Each motor pod of a drone has a navigation lamp inside, on a board 15 mm above the pod's underside. Please design the cover that lets it be seen from below and from the sides, and keeps rain out of the pod.

The pod's floor is glass-filled nylon, 2 mm thick and flat to 30.6 mm from the rotor's axis. It has an oval window 17 mm long, measured outward along the arm, and 27 mm across, centred 19.5 mm outboard of that axis. A spur under the pod takes up everything inboard of 7 mm.

The spur reaches 30.5 mm below the floor. The cover needn't come off again. It sees sun, rain and the odd knock in the case. Quantity: 3,200 a year.

To show sideways as well as down, the light must stand below the floor. The cover is half a spindle, 22 mm along the arm, 32 mm across and 11 mm deep. It fits between the spur and the floor's edge, and stops 19.5 mm short of the spur's tip.

It is moulded in UV-stabilised diffusing polycarbonate, which takes knocks and spreads the lamp's light over the whole dome. The plain grade would yellow and turn brittle in the sun.

An oval spigot, 2 mm high, fills the window's depth with 0.05 mm of play all round and centres the cover. Around it a flat shoulder 2.55 mm wide lies on the floor and takes the glue, which also seals it.

The hollow begins at the spigot's inner wall and only narrows from there, so the core draws straight out. That makes the dome's wall 3.9 mm: the shoulder plus 1.35 mm of spigot.

CAD program (build123d, mm):

```python
"""Light dome. Half a spindle under the pod, with a spigot for the pod's window; z = 0 is the pod's underside, and x = y = 0 is the window's middle, 19.5 mm outboard of the rotor's axis; x runs along the arm."""

from build123d import *

CUT = Mode.SUBTRACT
POD_WALL = 2
LENS_A = 11
LENS_B = 16


def spindle(wall):
    with BuildPart() as solid:
        with BuildSketch():
            Ellipse(LENS_A - wall, LENS_B - wall)
            split(bisect_by=Plane.YZ)
        revolve(axis=Axis.Y)
    return solid.part


with BuildPart() as dome:
    add(spindle(0))
    add(spindle(3.9), mode=CUT)
    split(bisect_by=Plane.XY, keep=Keep.BOTTOM)
    with BuildSketch():
        Ellipse(LENS_A - 2.55, LENS_B - 2.55)
        Ellipse(LENS_A - 3.9, LENS_B - 3.9, mode=CUT)
    extrude(amount=POD_WALL)

result = dome.part
```
